A surgical zoom lens hangs in a tilting ring. The collar wanted here sits on the lens barrel and carries the tilt pivots, so that the barrel can be turned in it to level the picture and then locked.

1. Barrel: 29.96 mm across. A 33 mm bead on it must rest against the collar's rear end, 14.5 mm behind the pivots, and stop the lens from sliding forward.
2. Ring: 46 mm bore, 7 mm thick, bevelled 2 mm on both sides. Two opposed 2.92 mm pivot pins reach in to 20.1 mm from the axis, with shoulders at 22.1 mm.
3. Tilt: at least 30° each way.
4. In front, a turning focus tube, 36 mm across, ends 7 mm ahead of the pivots. Its 33 mm bore, 3.5 mm long, needs a bearing.
5. Two M3 knobs with 6 mm heads lock the barrel, 11 mm behind the pivots and in line with them.
6. Load: 59 N. Gas sterilised.
7. Five a year.

One turned sleeve can do all of this: pivot, stop, lock and bearing for the focus tube. Free-cutting brass runs well against the stainless pivots, and it is nickel-plated for cleaning.

The pivot flange is 44 mm across and 8 mm wide. Its corners lie 22.4 mm from the pivot, inside the ring's 23 mm, so the flange itself never stops the tilt. The focus tube in front does. At 36 mm across, it meets the ring at about 35°, which is enough for the 30° asked. The tail is as wide, but its broken end corner lies 22.9 mm from the pivot and just passes inside the ring. It still has 3 mm of wall for the M3 threads. The knobs stand in line with the pivots, where the ring at full tilt clears their heads by 2.5 mm.

The nose is 32.96 mm across and 3.5 mm long, a running fit in the focus tube, with a 34 mm neck behind it as a shoulder. The tail ends square against the bead. Each pivot hole carries about 30 N on 3 x 1.9 mm, or 5 MPa. The collar is bored and turned in two chuckings, then drilled in a jig. The pivot holes are reamed to 3 mm after plating, so that the pins run on bare brass.

CAD program (CadQuery, mm):

```python
"""Grip collar. The barrel's bead rests on its tail, so the lens cannot slide forward while the picture is levelled.
z runs backward along the lens's axis, and the pivots are at z = 52."""

import cadquery as cq

EDGE = 0.3  # lead-in of turned ends, bores and seats
RUN = 0.04  # play of a running fit, off the shaft
YOKE_GAP = 1
GRIP_YOKE_BORE = 46
TRUNNION_D = 3
BARREL_D = 30
FOCUS_END = 45
COLLAR_NECK_D = 34
GRIP_Z = 52
COLLAR_W = 8
COLLAR_TAIL_D = 36
COLLAR_KNOB_Z = 63
BEAD_Z = 66.5
FOCUS_LAND_D = 33
LAND_L = 3.5


nose, front, back = FOCUS_END - LAND_L, GRIP_Z - COLLAR_W / 2, GRIP_Z + COLLAR_W / 2
collar = (
    cq.Workplane("XY", origin=(0, 0, nose))
    .circle((FOCUS_LAND_D - RUN) / 2)
    .extrude(LAND_L)
    .faces(">Z")
    .workplane()
    .circle(COLLAR_NECK_D / 2)
    .extrude(front - FOCUS_END)
    .faces(">Z")
    .workplane()
    .circle(GRIP_YOKE_BORE / 2 - YOKE_GAP)
    .extrude(COLLAR_W)
    .faces(">Z")
    .workplane()
    .circle(COLLAR_TAIL_D / 2)
    .extrude(BEAD_Z - back)
    .edges(cq.selectors.RadiusNthSelector(-1))
    .chamfer(EDGE)
    .faces(">Z")
    .workplane()
    .hole(BARREL_D)
    .faces("<Z or >Z")
    .edges()
    .chamfer(EDGE)
)
trunnions = cq.Workplane("YZ", origin=(0, 0, GRIP_Z)).circle(TRUNNION_D / 2).extrude(GRIP_YOKE_BORE / 2, both=True)
knobs = cq.Workplane("YZ", origin=(0, 0, COLLAR_KNOB_Z)).circle(1.5).extrude(COLLAR_TAIL_D, both=True)

result = collar.cut(trunnions).cut(knobs)
```
